- Job: seal a floating 74 mm ball against one end of a valve, and fill the space round the ball so that no product stays there.
- 12,000 a year, two per valve, facing each other across the ball's centre.
- Datum: ball centre, X along the pipe.
- Neighbours: chamber 77 mm in diameter; end cap's flat floor at X 30.75, with a 47.5 mm port that must stay clear; the other seat beyond X 0.
- A 20 mm stem collar comes down from above on the centre line, in a 21 mm recess.
- Must seal 5 bar of air with no help from line pressure, and bear the ball's thrust at 69 bar in a cold valve, about 17 kN.
- Liquid trapped round the shut ball must be able to escape into the line as it warms.
- -54 to 149 °C; ethanol, hot caustic, steam.

PTFE suits the liquids and the temperatures and slides well. It can't be injection moulded, so the cup is turned from sintered tube, then notched.

The outside is 76.7 mm, 0.15 mm a side inside the chamber. The cup runs from X 0.5 to the cap's floor and lies 0.3 mm off the ball outside the sealing face. That leaves a rim of 1.05 mm, thin but still turnable in soft jaws.

The cup doesn't keep all product out, so it misses that part of the job. The gaps inside and outside the two cups, and the 1 mm between them, still hold about 5 ml per valve. No PTFE cup can do without them over this range of temperature. By -54 °C it shrinks about 1%, some 0.35 mm a side more than the ball, which takes up the 0.3 mm inside. By 149 °C it grows about 1.7%, which takes up nearly 0.9 mm of the 1 mm between the cups. Outside, it grows nearly 0.6 mm a side more than the chamber, against a gap of 0.15 mm, so even this cup is squeezed by about 0.4 mm a side. If it takes all that as a set, it cools tight on the ball, so a trial valve has to show that the lever still turns after steaming and cooling. A tighter cup would grip the ball harder in the cold, or be squeezed harder in the heat, take a bigger set and leave the gap again.

Where none may carry over, the valve must be taken apart and cleaned between products. The lead engineer has to choose between that and a diaphragm valve for such lines, which has no space round a ball but bears only about 10 bar.

Sealing without pressure needs a spring, and the lip is that spring. Its face is a 38 mm radius centred 1.75 mm behind the ball's centre, so at the port it stands about 0.45 mm into the ball. The back slopes away from a heel at 70 mm diameter to a 0.6 mm gap at the port, which gives the lip room to bend. High pressure beds the ball on the wider face, which takes a small set. That goes for 69 bar in a cold valve only: PTFE softens as it warms, so the valve needs a lower pressure limit when hot. Trapped liquid pushes the lip off the ball.

A 21 mm half-round notch clears the stem.

The part in CadQuery (millimetres):

```python
"""Seat. Cavity-filling cup, drawn free. It stands on its heel, and the lip round the port is a spring on the ball.

Line pressure closes the relief and beds the ball on the whole face; pressure trapped in the cavity lifts the lip."""

import cadquery as cq

bore_d = 47.5
spigot_h = 2.5
pocket_depth = 1
edge_break = 0.3
body_l = 64.5
chamber_d = 77
recess_d = 21
ball_d = 74
seat_d = 76.7
seat_gap = 0.5
cup_play = 0.3
seat_face_r, seat_face_offset = 38, 1.75  # a sphere flatter than the ball, which bends the lip back by about 0.45
lip_relief, heel_d = 0.6, 70  # room behind the lip, running out at the heel
body_x = body_l / 2
seat_back = body_x - spigot_h + pocket_depth

cup = (
    cq.Workplane("YZ")
    .sphere(ball_d / 2 + cup_play)
    .intersect(cq.Workplane("YZ", origin=(-seat_face_offset, 0, 0)).sphere(seat_face_r))
)

# Notch for the stem's collar
notch = cq.Workplane("XY").circle(recess_d / 2).extrude(chamber_d)

seat = (
    cq.Workplane("XY")
    .polyline([
        (seat_gap, bore_d / 2),
        (seat_back - lip_relief, bore_d / 2),
        (seat_back, heel_d / 2),
        (seat_back, seat_d / 2),
        (seat_gap, seat_d / 2),
    ])
    .close()
    .revolve(360, (0, 0, 0), (1, 0, 0))
    .edges(cq.selectors.RadiusNthSelector(-1))
    .chamfer(edge_break)
    .cut(cup)
    .cut(notch)
)

result = seat
```
